- Upper wheel of a belt sander: it turns the belt round and helps to keep it centred.
- Belt: 152.4 mm wide, pulling with 240 N. The wheel's diameter is 84 mm, set by the belt's length.
- Datum: the wheel's inboard face. The belt's centre is 77 mm outboard of it.
- A fixed pin enters from the inboard side only. It has a 17 mm seat from 0 to 14 mm and a 15 mm seat from 89 to 103 mm, with a retaining ring just beyond; it ends at 107 mm.
- Speed: 5,750 rpm. The pin is held from one side, so mass far out lowers its critical speed.
- Fine abrasive dust.
- 1,000 wheels a year.

Speed and overhang ask for a light wheel in good balance. I turn it all over from 6061-T6 bar, since a cast wheel with raw inner faces would need balancing.

The pin's seats take a 6203 bearing at the inboard face and a 6202 at 92 to 103 mm, one on each side of the belt's centre. Both are sealed (2RS) against the dust. The outer rings turn with the belt's pull across them, so their seats are bored 0.03 mm tight.

The wheel is 154 mm wide to carry the whole belt. Nothing is needed inside beyond the outer bearing, so that end is a cup of 74 mm bore and 51 mm depth with a wall of about 5 mm. It removes 219 cm³, or 0.59 kg, where the mass does most harm, and leaves a way in for the bearing and ring.

The middle 50 mm is cylindrical, and the radius falls by 0.5 mm toward each edge. This crown draws the belt to the centre.

The part in FreeCAD (millimetres):

```python
"""Idler wheel, turned about X. The inboard face is at x = -207, and outboard is toward -X."""

import FreeCAD as App
import Part
from FreeCAD import Vector

TIGHT = 0.015
WHEEL_X = (-361, -207)
BELT_X = -284
IDLER_R = 42
CROWN = 0.5
INNER_BEARING, OUTER_BEARING, OUTER_SEAT_X = (17, 40, 12), (15, 35, 11), -310  # 6203 and 6202


def turn(corners):
    """Revolves corners (x, radius) about X."""
    points = [Vector(x, r, 0) for x, r in corners]
    profile = Part.Face(Part.makePolygon(points + points[:1]))
    return profile.revolve(Vector(0, 0, 0), Vector(1, 0, 0), 360)


def crowned(r):
    return [(WHEEL_X[0], r - CROWN - 1), (WHEEL_X[0] + 1, r - CROWN), (BELT_X - 25, r), (BELT_X + 25, r), (WHEEL_X[1] - 1, r - CROWN), (WHEEL_X[1], r - CROWN - 1)]


def ring_seat(bearing, mouth, floor):
    r, lead_in = bearing[1] / 2 - TIGHT, 1 if floor > mouth else -1
    return [(mouth, r + 0.4), (mouth + lead_in, r), (floor, r), (floor, IDLER_BORE / 2)]


IDLER_BORE, IDLER_CUP_R = 30, 37  # turned all over for balance; the overhung end is a light cup with its bearing in the floor
IDLER_CUP = [(WHEEL_X[0], IDLER_CUP_R), (OUTER_SEAT_X, IDLER_CUP_R)]
IDLER_SEATS = IDLER_CUP + ring_seat(OUTER_BEARING, OUTER_SEAT_X, OUTER_SEAT_X + OUTER_BEARING[2]), ring_seat(INNER_BEARING, WHEEL_X[1], WHEEL_X[1] - INNER_BEARING[2])

wheel = turn(crowned(IDLER_R) + IDLER_SEATS[1] + IDLER_SEATS[0][::-1])

result = wheel
Part.show(result)
```
